In a jack's overload valve a spring holds a small ball shut, and this screw sets the spring. Depths are from the mouth of its port.

The port has a 12 mm smooth bore down to 14.3 mm, then an M10 x 1 thread to 28.5 mm. The spring, 8.4 mm outside, presses on the screw's inner end. That end sits at about 25.5 mm when the valve is set to 181 N. Nobody must be able to wind it in past 26.8 mm, where the force is about 204 N.

A plastic plug fills the first 3.5 mm of the bore, and the screw must lie wholly beneath it. The space round the spring holds reservoir oil at low pressure, which a 9.5 x 1.5 mm O-ring in the smooth bore keeps in. It is adjusted once, on a test rig, with thread lock. Quantity: 4,000 a year.

The force is only 204 N, so free-cutting steel does, turned and parted from bar, slotted and zinc plated.

The stop against over-setting is built into its shape. An 11.92 mm land fills the smooth bore and steps down to the thread, 12.5 mm from the inner end. When that step meets the end of the bore at 14.3 mm, the inner end is at 26.8 mm and goes no further. At the normal setting 1.3 mm of adjustment is left.

The land carries the O-ring in a groove 2 mm wide and 1.15 mm deep, measured from the bore. An 8.4 mm relief separates land and thread. The last 10 mm is M10 x 1, chamfered to an 8.4 mm end face that supports the whole spring.

The outer end has a 2 x 2 mm screwdriver slot. Overall length is 21.5 mm, so at the setting the screw's head lies 4 mm down, 0.5 mm below the plug.

The part in CadQuery (millimetres):

```python
"""Overload screw. z runs inward; at the normal setting z = 0 lies 6 mm below the port's mouth."""

import cadquery as cq

play = 0.08
groove_depth, groove_w = {1.5: 1.15, 1.8: 1.55, 2: 1.6, 2.65: 2.35}, {1.5: 2, 1.8: 2.4, 2: 2.7, 2.65: 3.6}  # O-ring grooves by cord
port_d = 12
port_thread = 10
stem_len, stem_seal_at, stem_root_d, stem_relief = 19.5, 3, 8.4, (7, 9.5)
slot_w = 2
slot_depth = 2


def turned(*outline):
    """A round piece from its (radius, z) outline."""
    return cq.Workplane("XZ").polyline(outline).close().revolve(360, (0, 0), (0, 1))


def port_screw():
    """Outline from the O-ring's groove in the sealing land to the inner end: land, relief, then M10 x 1."""
    land, groove, r = (port_d - play) / 2, port_d / 2 - groove_depth[1.5], port_thread / 2
    seal_end, root = stem_seal_at + groove_w[1.5], stem_root_d / 2
    return [(land, stem_seal_at), (groove, stem_seal_at), (groove, seal_end), (land, seal_end), (land, stem_relief[0]), (root, stem_relief[0]), (root, stem_relief[1]),
            (r, stem_relief[1]), (r, stem_len - (r - root)), (root, stem_len)]


land = (port_d - play) / 2
screw = turned((0, -slot_depth), (land - 0.5, -slot_depth), (land, 0.5 - slot_depth), *port_screw(), (0, stem_len))
slot = cq.Workplane("XY", origin=(0, 0, -slot_depth)).box(port_d, slot_w, slot_depth, centered=(True, True, False))

result = screw.cut(slot)
```
